Behind the narrow door of a pump module, a lockable air valve with its filter-regulator (1.1 kg, centred 50 mm in front of its mounting face) and a panel regulator (0.2 kg) need a support whose front is 230 mm behind the module's front face, within arm's reach. From the module's left face and the floor, the first takes two M5 screws at 70/620 and 70/710 mm, the second clamps by a 30 mm threaded neck at 68/575, and a 12.7 mm air pipe passes at 30/665. The support can join the 2 mm stainless side wall, whose inner face is at 2 mm, and the deck, underside at 803 mm and folded down with a 2 mm inside radius; a hatch frame stands 3 mm off that wall up to 580 mm, and an equipment plate, its top at 525 mm, must slide out underneath. Plan for 60 a year.

Two hand-operated air units have to sit within reach, in a corner of wall and deck. A flat plate of 3 mm 304 set across that corner is held along two edges, 218 mm up the side and 173 mm under the deck, so it needs no fold. The larger unit's weight turns it with only 1.1 × 9.81 × 0.05 = 0.54 N m.

I laser cut the plate, then drill and tap the two M5 holes. In 3 mm they get 3 / 0.8 = 3.75 turns, so no nuts are needed behind. The neck has a 30.5 mm hole and the pipe a 16 mm one, which leaves it 1.65 mm all round.

The lower edge is at 545 mm, 20 mm above the plate that slides out. The lower wall-side corner is cut off by 40 × 40 mm and clears the hatch frame by 1.4 mm. The upper one has a 2.2 mm radius to fit the deck's fold.

The part in CadQuery (millimetres):

```python
"""Air bracket."""

import cadquery as cq

DECK_Z = 805
SHEET = 2
PLATE = 3
AIR_BRACKET_CORNER = (175, 545)
AIR_BRACKET_NOTCH = 40
AIR_UNIT_AT = (100, 665)
AIR_UNIT_ENDS = (-50, 70)
AIR_UNIT_SCREWS = [(-30, -45), (-30, 45)]
ELBOW_RISE = 20
AIR_INLET_AT = (AIR_UNIT_AT[0] + AIR_UNIT_ENDS[0] - ELBOW_RISE, AIR_UNIT_AT[1])
REGULATOR_AT = (68, 575)
REGULATOR_NECK = 30


def shifted(places, by):
    return [(x + by[0], y + by[1]) for x, y in places]


(right, low), top = AIR_BRACKET_CORNER, DECK_Z - SHEET
result = (
    cq.Workplane("XY")
    .polyline([
        (SHEET + AIR_BRACKET_NOTCH, low),
        (right, low),
        (right, top),
        (SHEET, top),
        (SHEET, low + AIR_BRACKET_NOTCH),
    ])
    .close()
    .extrude(-PLATE)
    .edges("|Z and >X and <Y").fillet(10)
    .edges("|Z and <X and >Y").fillet(2.2)
    .pushPoints(shifted(AIR_UNIT_SCREWS, AIR_UNIT_AT)).hole(5)
    .pushPoints([REGULATOR_AT]).hole(REGULATOR_NECK + 0.5)
    .pushPoints([AIR_INLET_AT]).hole(16)
)
```
